- **Purpose:** the left half of a telescope's tilt axis. It carries the telescope, an angle-reading glass circle and a slip ring, and lets their wires through. Distances run outward along the axis from the instrument's middle.
- **Telescope:** side face at 36.5, bore 20 mm, four M3 threads on a 33 mm circle. The joint must be rainproof.
- **Way in:** from outside, through a 44 mm bore in the frame.
- **Bearing:** 20 x 32 x 7 mm, inner ring from 44 to 51, true to 2.5 µm.
- **Circle's hub:** bore 18 mm, from 56 to 76.6, with an M3 set screw at 74.1.
- **Slip ring:** bore 16 mm with a flat 7.3 mm from the axis, from 77.6 to 83.6.
- **Wires:** a plug of 7.2 x 2.8 mm must pass.
- **Load:** 22 N across when the instrument is snatched up; 50 N along from the bearing's preload.
- 1,500 a year.

The load hardly matters: 22 N on an 11 mm lever is under 1 MPa. What counts is that telescope, bearing and circle share one axis. So it is turned from stainless 303, with the bearing seat ground to 20.01 mm for a light press.

The bore is 10 mm, since the plug measures 7.7 mm over its corners. Outside, the diameters only step down from the flange outward, so bearing, hub and slip ring slide on in turn.

The flange is 42 mm across, to pass the frame's bore, and 4 mm thick, with holes for the four screws. A 19.97 mm pilot centres it in the telescope. A groove in the pilot holds an O-ring of 1.5 mm cord, squeezed by about a fifth, which shuts out the rain.

A 23.5 mm shoulder backs the bearing's inner ring only. Near the hub's end a flat, 8.5 mm from the axis, takes the set screw, so its burr can't jam the hub. A second flat turns the slip ring.

The model, in FreeCAD:

```python
"""Circle trunnion."""

import math
import FreeCAD as App
import Part
from FreeCAD import Vector


def polar(radius, degrees):
    return radius * math.cos(math.radians(degrees)), radius * math.sin(math.radians(degrees))


def circle_of(count, radius, start=0):
    return [polar(radius, start + 360 * k / count) for k in range(count)]


UP, DOWN = Vector(0, 0, 1), Vector(0, 0, -1)
BEARING_BORE = 20
JOURNAL = BEARING_BORE + 0.01
SLIP_BORE = 16
SLIP_FLAT = 7.3
SLIP_H = 6
TRUNNION_PILOT, TRUNNION_FLANGE, TRUNNION_BORE, TRUNNION_SCREWS = 20, 42, 10, circle_of(4, 16.5, 45)
HOUSING_X, HUB_X, HUB_BORE, HUB_END, TRUNNION_SEAL_X = 44, 56, 18, 76.6, 34  # the slip ring floats 1 mm beyond the hub's end
HUB_FLAT, HUB_FLAT_L = 8.5, 5  # on each trunnion, for the hub's set screw
MAIN_BOARD_X = 76
BOARD_T = 1.6
SCOPE_W = 73


def turned(profile):
    """Revolves a half section about z; its corners are (diameter, z) or (diameter, z, -chamfer)."""
    corners = [Vector(p[0] / 2, 0, p[1]) for p in profile]
    points = []
    for i, p in enumerate(profile):
        corner = corners[i]
        if len(p) == 3:
            for neighbour in (corners[i - 1], corners[(i + 1) % len(corners)]):
                way = neighbour - corner
                points.append(corner + way * (-p[2] / way.Length))
        else:
            points.append(corner)
    face = Part.Face(Part.makePolygon(points + points[:1]))
    return face.revolve(Vector(0, 0, 0), UP, 360)


def seal_groove(diameter, middle):
    """The corners, in rising z, of a spigot's groove for an O-ring of 1.5 mm cord."""
    return [(diameter, middle - 1), (diameter - 2.35, middle - 1), (diameter - 2.35, middle + 1), (diameter, middle + 1)]


TRUNNION_FACE = SCOPE_W / 2 + 4
TILT_SLIP_X = MAIN_BOARD_X + BOARD_T

end = TILT_SLIP_X + SLIP_H
shaft = turned([
    (TRUNNION_BORE, SCOPE_W / 2 - 5, -0.5), (TRUNNION_PILOT - 0.03, SCOPE_W / 2 - 5, -0.5),
    *seal_groove(TRUNNION_PILOT - 0.03, TRUNNION_SEAL_X),
    (TRUNNION_PILOT - 0.03, SCOPE_W / 2), (TRUNNION_FLANGE, SCOPE_W / 2), (TRUNNION_FLANGE, TRUNNION_FACE, -0.4),
    (23.5, TRUNNION_FACE), (23.5, HOUSING_X), (JOURNAL, HOUSING_X), (JOURNAL, HUB_X, -0.3),
    (HUB_BORE - 0.03, HUB_X), (HUB_BORE - 0.03, HUB_END, -0.3),
    (SLIP_BORE - 0.05, HUB_END), (SLIP_BORE - 0.05, end, -0.4), (TRUNNION_BORE, end, -0.5),
])

hub_flat = Part.makeBox(HUB_BORE - HUB_FLAT, 2 * HUB_BORE, HUB_FLAT_L, Vector(HUB_FLAT, -HUB_BORE, HUB_END - HUB_FLAT_L))
slip_flat = Part.makeBox(18, 9 - SLIP_FLAT, end - HUB_END, Vector(-9, SLIP_FLAT, HUB_END))
holes = [Part.makeCylinder(3.4 / 2, 4.5, Vector(x, y, TRUNNION_FACE), DOWN) for x, y in TRUNNION_SCREWS]

for tool in [hub_flat, *holes, slip_flat]:
    shaft = shaft.cut(tool)

result = shaft.removeSplitter()
Part.show(result)
```
